Users close a vacuum clamp by hand with this nut, at up to 2 N m, which puts 1,800 N into an M5 x 0.8 bolt. It bears on a steel washer of 5.3 x 11 mm; taking the centre of the bearing face as datum, the bolt's end stands 18.4 mm above it with the clamp on flanges and up to 21.5 mm with the clamp shut empty, and the clamp's round body, 26.75 mm in radius, has its centre 31.5 mm to the side and 13.8 mm below. The turning circle may be 35 mm across, the clamp is baked at 150 C and wiped with isopropanol, and 100,000 nuts are needed a year.

Finger torque and a long bolt end shape this nut. A380 is die-cast in a die parted in the wings' plane; zinc would creep at 150 C. Nickel plating comes before tapping, so the thread stays true to size.

The hub is 10.2 mm across at the face, to sit within the washer, and 10 mm high. Taking half the thread's cylinder as metal, 1,800 / (π × 5 × 9.7 / 2) gives 24 MPa in shear.

The wings span 29.4 mm. With the fingers about 20 mm apart, 2 N m takes 100 N from each. They rise to 21.5 mm, 3.1 mm above the bolt's end on flanges and level with it when the clamp is shut empty, and stand 10.2 mm apart over the hub to let it through. They taper from the hub to 3.2 mm at the tips, which puts metal where they bend. Edges are rounded to 0.9 mm, and shallow recesses 0.5 mm deep give the fingers a hold.

The model, in FreeCAD:

```python
"""Wing nut."""

import math
import FreeCAD as App
import Part
from FreeCAD import Vector

BOLT_D = 5
HUB_D = 10.2
HUB_TOP_D = 9
HUB_H = 10
HUB_CROWN = 0.3
HUB_R = 0.7
NUT_SINK = 5.6
SPAN = 29.4
NUT_H = 21.5
WING_T = 3.2  # at the tips
WING_TAPER = 2.5  # each face, thickening toward the hub
WING_GAP = 10.2
WING_FOOT = 0.3
WING_ARC = 28
WING_CORNER = 1.2
WING_EDGE_R = 0.9
WING_DRAFT = 3
RECESS_RIM = 1.7
RECESS_Z = 12.2
RECESS_FOOT_R = 2
RECESS_TOP_R = 0.8
RECESS_DEPTH = 0.5
RECESS_SLOPE = 45


def slope(angle):
    return math.tan(math.radians(angle))


def rim_corner(rim_r, r, y):
    """Centre of a corner arc at height y that touches the rim from inside, and the angle where it does."""
    dy = y - rim_center.y
    dx = math.sqrt((rim_r - r) ** 2 - dy ** 2)
    return rim_center.x + dx, math.degrees(math.atan2(dy, dx))


def outline(arcs, z, inset):
    """Closed wire of arcs (x, y, radius, from angle, to angle) joined by lines.

    Clockwise arcs are hollow corners, which grow with the inset.
    """
    edges = []
    ends = []
    for x, y, r, a, b in arcs:
        r = r - inset if b > a else r + inset
        points = [
            Vector(x + r * math.cos(t), y + r * math.sin(t), z)
            for t in (math.radians(a), math.radians((a + b) / 2), math.radians(b))
        ]
        if ends and ends[-1].distanceToPoint(points[0]) > 1e-6:
            edges.append(Part.LineSegment(ends[-1], points[0]).toShape())
        edges.append(Part.Arc(*points).toShape())
        ends += [points[0], points[2]]
    edges.append(Part.LineSegment(ends[-1], ends[0]).toShape())
    return Part.Wire(edges)


def tapered(arcs, height, angle):
    """Solid on the outline that narrows along its height."""
    inset = abs(height) * slope(angle)
    return Part.makeLoft([outline(arcs, 0, 0), outline(arcs, height, inset)], True, True)


tapped = True

side = App.Placement(Vector(0, -WING_T / 2, NUT_H), App.Rotation(Vector(1, 0, 0), 90 - WING_TAPER))

# Centre of the rim arc, from the foot to the tip of the wing
rim_start = Vector(HUB_TOP_D / 2, WING_FOOT, 0)
rim_end = Vector(SPAN / 2, NUT_H, 0)
chord = rim_end - rim_start
rise = math.sqrt(WING_ARC ** 2 - (chord.Length / 2) ** 2) / chord.Length
rim_center = (rim_start + rim_end) * 0.5 + Vector(-chord.y, chord.x, 0) * rise

# One side of both wings
foot_y = WING_FOOT + WING_CORNER
tip_y = NUT_H - WING_CORNER
foot_x, foot_a = rim_corner(WING_ARC, WING_CORNER, foot_y)
tip_x, tip_a = rim_corner(WING_ARC, WING_CORNER, tip_y)
right = [
    (foot_x, foot_y, WING_CORNER, -90, foot_a),
    (rim_center.x, rim_center.y, WING_ARC, foot_a, tip_a),
    (tip_x, tip_y, WING_CORNER, tip_a, 90),
    (WING_GAP / 2 + WING_CORNER, tip_y, WING_CORNER, 90, 180),
    (WING_GAP / 2 - WING_CORNER, HUB_H - HUB_R + WING_CORNER, WING_CORNER, 0, -90),
]
left = [(-x, y, r, 180 - b, 180 - a) for x, y, r, a, b in reversed(right)]
wings = tapered(right + left, WING_T, WING_DRAFT)
wings.rotate(Vector(0, 0, 0), Vector(1, 0, 0), 90)
outside = Part.makeBox(2 * SPAN, 2 * NUT_H, WING_T, Vector(-SPAN, -1.5 * NUT_H, 0))
wings = wings.cut(outside.transformed(side.toMatrix()))
wing_face = min(wings.Faces, key=lambda f: f.CenterOfMass.y)
wings = wings.makeFillet(WING_EDGE_R, wing_face.Edges)

# Finger recesses, which follow the rim
recess_x = WING_GAP / 2 + RECESS_RIM
recess_arc = WING_ARC - RECESS_RIM
foot_y = RECESS_Z + RECESS_FOOT_R
top_y = NUT_H - RECESS_RIM - RECESS_TOP_R
foot_x, foot_a = rim_corner(recess_arc, RECESS_FOOT_R, foot_y)
top_x, top_a = rim_corner(recess_arc, RECESS_TOP_R, top_y)
recess = tapered(
    [
        (foot_x, foot_y, RECESS_FOOT_R, -90, foot_a),
        (rim_center.x, rim_center.y, recess_arc, foot_a, top_a),
        (top_x, top_y, RECESS_TOP_R, top_a, 90),
        (recess_x + RECESS_TOP_R, top_y, RECESS_TOP_R, 90, 180),
        (recess_x + RECESS_FOOT_R, foot_y, RECESS_FOOT_R, 180, 270),
    ],
    -RECESS_DEPTH,
    RECESS_SLOPE,
)
recesses = Part.makeCompound([recess, recess.mirror(Vector(0, 0, 0), Vector(1, 0, 0))])
recesses.translate(Vector(0, -NUT_H, 0))
wings = wings.cut(recesses.transformed(side.toMatrix()))
wings = wings.fuse(wings.mirror(Vector(0, 0, 0), Vector(0, 1, 0)))

# Hub
profile = Part.makePolygon([
    Vector(0, 0, 0),
    Vector(HUB_D / 2, 0, 0),
    Vector(HUB_TOP_D / 2, 0, HUB_H),
    Vector(0, 0, HUB_H + HUB_CROWN),
    Vector(0, 0, 0),
])
hub = Part.Face(profile).revolve(Vector(0, 0, 0), Vector(0, 0, 1), 360)
hub = hub.makeFillet(HUB_R, [e for e in hub.Edges if abs(e.CenterOfMass.z - HUB_H) < 0.01])
nut = wings.fuse(hub).removeSplitter()
if tapped:
    hole = Part.makeCylinder(BOLT_D / 2, NUT_H)
    sink = Part.makeCone(NUT_SINK / 2, BOLT_D / 2, (NUT_SINK - BOLT_D) / 2)
    nut = nut.cut(hole.fuse(sink))

result = nut
Part.show(result)
```
